Three disc brakes on a manipulator arm have floating calipers. Each caliper slides on two pins that stand on a fixed carrier plate; one pin design serves all three.

- The carrier's face is 56 mm from the disc's mid-plane and has an M8 thread for each pin.
- The caliper's far face must rest 24 mm beyond the mid-plane on the other side, against a 24 mm washer at the pin's end. This sets the fixed pad 0.5 mm off the disc.
- The caliper's bores are 16 mm. The thread spacing may differ a little from the bore spacing.
- A coil spring of 17.8 mm inside diameter surrounds each pin between carrier and caliper.
- Worst side load: 1.65 kN per pin, acting at the disc's mid-plane.

Six per arm, 360 a year. Movement is under 1 mm, in dry indoor air.

The pin is a plain sleeve, clamped on the carrier by a long M10 screw through its middle. Its length does the setting: 56 + 24 = 80 mm puts the washer where the caliper must rest, so no adjuster is needed.

The bore is 11 mm, 1 mm larger than the screw. Until the screw is tightened the sleeve can shift 0.5 mm any way, and a pair finds the caliper's bores by itself. Outside it is 19.92, for 0.08 mm of play in 20.

Bending and the screw's pull decide the material. At the carrier the moment is 1.65 kN × 56 mm = 92 N m; over the sleeve's 704 mm³ that is 131 MPa. The screw's 40 kN on 217 mm² adds 185 MPa. The sum of 316 MPa is above the yield of mild steel, so I use 42CrMo4, quenched and tempered.

The foot decides the diameters. To stay seated at that moment, its ring of 19.1 by 11 mm takes 92 N m / 3.18 mm = 29 kN of preload, and an M10 screw of class 10.9 gives about 40 kN. A sleeve for the 16 mm bores and the M8 threads would lift: on a ring of 15.1 by 9 mm it takes 92 N m / 2.56 mm = 36 kN, and an M8 screw gives about 17 kN in class 8.8 and under 30 kN even in 12.9.

The sleeve therefore fits only with changes that I ask of its neighbours' designers. The caliper's bores grow to 20 mm, the carrier's threads to M10, the washer to 30 mm and the spring to 21 mm inside. In the two smaller calipers, a 20 mm bore would leave only 1 mm of metal beside the slot for the disc. That slot must end 1 mm sooner, which leaves 2 mm of metal there and 2 mm of room at the disc's edge. Two of the three carriers are only 10 mm thick, in mild steel. There the thread shears over about 275 mm², so 40 kN would put 145 MPa on metal that yields at about 136 in shear. Both must become 15 mm thick, like the third, which brings it down to 97 MPa; they grow on the side away from the disc. The screw is 100 mm long. The seating of the foot still has to be tested.

It is turned, and drilled from both ends because the hole is seven diameters deep. Small chamfers lead it into the caliper. The surface is blackened.

The part in build123d (millimetres):

```python
"""Caliper guide. Floats on its screw until tightened, so that a pair finds the caliper's bores.

The washer's end is on z = 0; CALIPER_LOW and CARRIER_Z count from the disc's mid-plane, which is at z = 24 here.
"""

from build123d import *

CLEAR = {4: 4.5, 5: 5.5, 6: 6.6, 8: 9, 10: 11, 12: 13.5, 16: 16.5, 20: 21}
CALIPER_LOW = -24
CARRIER_Z = 56
GUIDE_D = 20  # the caliper's bore; with 16 and an M8 screw the foot would lift
GUIDE_PLAY = 0.08


def turned(*corners):
    """A solid of revolution about z from corners (diameter, z), or (diameter, z, chamfer)."""
    with BuildPart() as part:
        with BuildSketch(Plane.XZ) as section:
            Polygon(*[(c[0] / 2, c[1]) for c in corners], align=None)
            for d, z, size in (c for c in corners if len(c) == 3):
                chamfer(section.vertices().sort_by_distance((d / 2, z))[0], size)
        revolve(axis=Axis.Z)
    return part.part


d, length = GUIDE_D - GUIDE_PLAY, CARRIER_Z - CALIPER_LOW

result = turned((CLEAR[10], 0), (d, 0, 0.4), (d, length, 0.4), (CLEAR[10], length))
```
